The welded steel base of an outdoor telescope mount is a long box on a round drum. A sloping plate has to close its underside at each end. Two a mount, 40 a year.

Coordinates run from the drum's axis at pier level: x along the box, y across, z up.

- Upper edge: meets the end wall's foot at x = 660, z = 155. The box is 762 mm wide, in 5 mm stainless sheet.
- Inner edge: welded to the drum, 682 mm outside.
- Sides: welded to the sloping side plates, which fall from y = ±381, z = 155. The creases meet the drum at x = 269, y = ±209, z = 65.
- Load: about 3.5 kN bears down on the deck above, some 200 mm outside the drum.
- Rain or condensation that gets in must run out by itself.

Its neighbours are 5 mm stainless sheet, and this plate is laser-cut from the same 304 so that all the seams weld alike. Strength doesn't set the thickness. The deck load gives 3.5 x 0.2 = 0.7 kN m, which over a box some 300 mm deep puts 2.3 kN in this plate, about 1 MPa.

The plate falls 90 mm over 391 mm, about 13 degrees. Seen square on, the drum's circle becomes an ellipse, so the inner edge is cut as one, with 1 mm of gap. A laser-cut edge is good to a tenth or two and a rolled drum to about half a millimetre, up to 0.7 mm together, so with a close gap of 0.05 mm the plate could jam before it is in place. The edge is cut square to the sheet, so the gap opens to 2.1 mm at the outer face, and the weld still fills that. At the creases only the inner corners of the plates touch. That leaves a groove open to the outside for the weld, with no bevelling.

The lowest points are the two corners where the creases reach the drum. I cut a 10 mm radius out of each, and water drains there.

The part in FreeCAD (millimetres):

```python
"""Belly end. Its two low corners are left open, so that water runs out of the box.
The origin is the brief's x = 660, y = 0, z = 155, on the outer face. Here x runs across the box, y down the slope to the drum, and z through the sheet into the box."""

import FreeCAD as App
import Part
from FreeCAD import Vector
from math import atan2, cos, sin, tan

SHEET = 5
BOX_X = 660
BOX_Y = 381
BOX_Z = 155
BELLY_X, BELLY_Y, BELLY_Z = 269, 209, 65  # where the creases of the underside meet the drum
DRUM_D = 682
WELD_GAP = 1  # more than the laser-cut edge and the rolled drum are out together
DRAIN_R = 10
BOTH = (1, -1)


def mirrored(points):
    """A closed outline from its right half."""
    outline = [Vector(x, y, 0) for x, y in points]
    outline += [Vector(-x, y, 0) for x, y in reversed(points)]
    return Part.makePolygon(outline + outline[:1])


SIDE_SLOPE, END_SLOPE = atan2(BOX_Z - BELLY_Z, BOX_Y - BELLY_Y), atan2(BOX_Z - BELLY_Z, BOX_X - BELLY_X)


def make_belly(reach, slope, other_reach, other_slope):
    """A plate of the sloping underside; y runs down its slope. It meets its neighbours corner to corner, open outside for the weld."""
    def crease(y):
        drop = y * sin(slope) - SHEET * cos(slope)
        return other_reach - (drop + SHEET / cos(other_slope)) / tan(other_slope)

    top, centre = SHEET * cos(slope), (reach - SHEET * sin(slope)) / cos(slope)
    low, radius = (BOX_Z - BELLY_Z + 10) / sin(slope), DRUM_D / 2 + WELD_GAP
    half_width = other_reach - SHEET

    outline = mirrored([(crease(top), top), (crease(low), low)])
    plate = Part.Face(outline).extrude(Vector(0, 0, SHEET))
    plate = plate.common(Part.makeBox(2 * half_width, 2 * low, SHEET, Vector(-half_width, 0, 0)))

    ellipse = Part.Ellipse(
        Vector(0, centre + radius / cos(slope), 0),
        Vector(-radius, centre, 0),
        Vector(0, centre, 0),
    )
    drum = Part.Face(Part.Wire(ellipse.toShape())).extrude(Vector(0, 0, SHEET))
    return plate.cut(drum)


plate = make_belly(BOX_X, END_SLOPE, BOX_Y, SIDE_SLOPE)
for i in BOTH:
    corner = Vector(i * BELLY_Y, (BOX_X - BELLY_X) / cos(END_SLOPE), 0)
    plate = plate.cut(Part.makeCylinder(DRAIN_R, SHEET, corner))

result = plate
Part.show(result)
```
